Pull handle for the drawers of an office cabinet, three to a cabinet, so 9,000 a year.

It stands on the outer face of an 18 mm wooden front, which is our datum. Two M4 × 25 screws come through from inside at 128 mm centres, after passing a 1 mm washer and a 0.8 mm steel wall. They arrive square to the face.

A user hooks four fingers behind it and opens the drawer with up to 50 N. Someone tugging at a locked drawer may reach 200 N at the middle. It should not stand out more than 40 mm, because the cabinet parks under a desk and people brush past it. White, to match the cabinet, and without sharp edges.

A bow of 10 mm S235 rod is enough. Taken as a simple beam, 200 N in the middle of 128 mm gives 6.4 N·m, or 65 MPa in the rod; it yields at 235 MPa.

The rod's axis stands 28 mm from the front. That leaves 23 mm for the fingers and 118 mm between the legs, and the outermost point is at 33 mm.

Two bends at 13 mm radius on the axis keep the radius above one rod diameter. They leave 15 mm of straight leg, and the screw holes stay inside it: drilled 3.3 mm to 11 mm depth and tapped M4 for 8 mm. The screws reach 5.2 mm into the handle, so they cannot bottom.

The rod is bent first and then drilled in a jig, which sets the 128 mm between the holes. Powder coat follows, with the threads masked.

The model, in CadQuery:

```python
"""Handle."""

import cadquery as cq

HANDLE_D, HANDLE_PITCH, HANDLE_OUT, HANDLE_R = 10, 128, 28, 13
HANDLE_SCREW_D = 4
HANDLE_TAP_D, HANDLE_TAP_L, HANDLE_DRILL_L = 3.3, 8, 11
SIDES = (-1, 1)

x = HANDLE_PITCH / 2
bow = (
    cq.Workplane("XY")
    .moveTo(-x, 0)
    .lineTo(-x, HANDLE_R - HANDLE_OUT)
    .tangentArcPoint((HANDLE_R, -HANDLE_R))
    .lineTo(x - HANDLE_R, -HANDLE_OUT)
    .tangentArcPoint((HANDLE_R, HANDLE_R))
    .lineTo(x, 0)
)
handle = (
    cq.Workplane("XZ")
    .center(-x, 0)
    .circle(HANDLE_D / 2)
    .sweep(bow)
    .copyWorkplane(cq.Workplane("ZX"))
    .pushPoints([(0, s * x) for s in SIDES])
    .cboreHole(HANDLE_TAP_D, HANDLE_SCREW_D, HANDLE_TAP_L, HANDLE_DRILL_L)  # tapped M4
)

result = handle
```
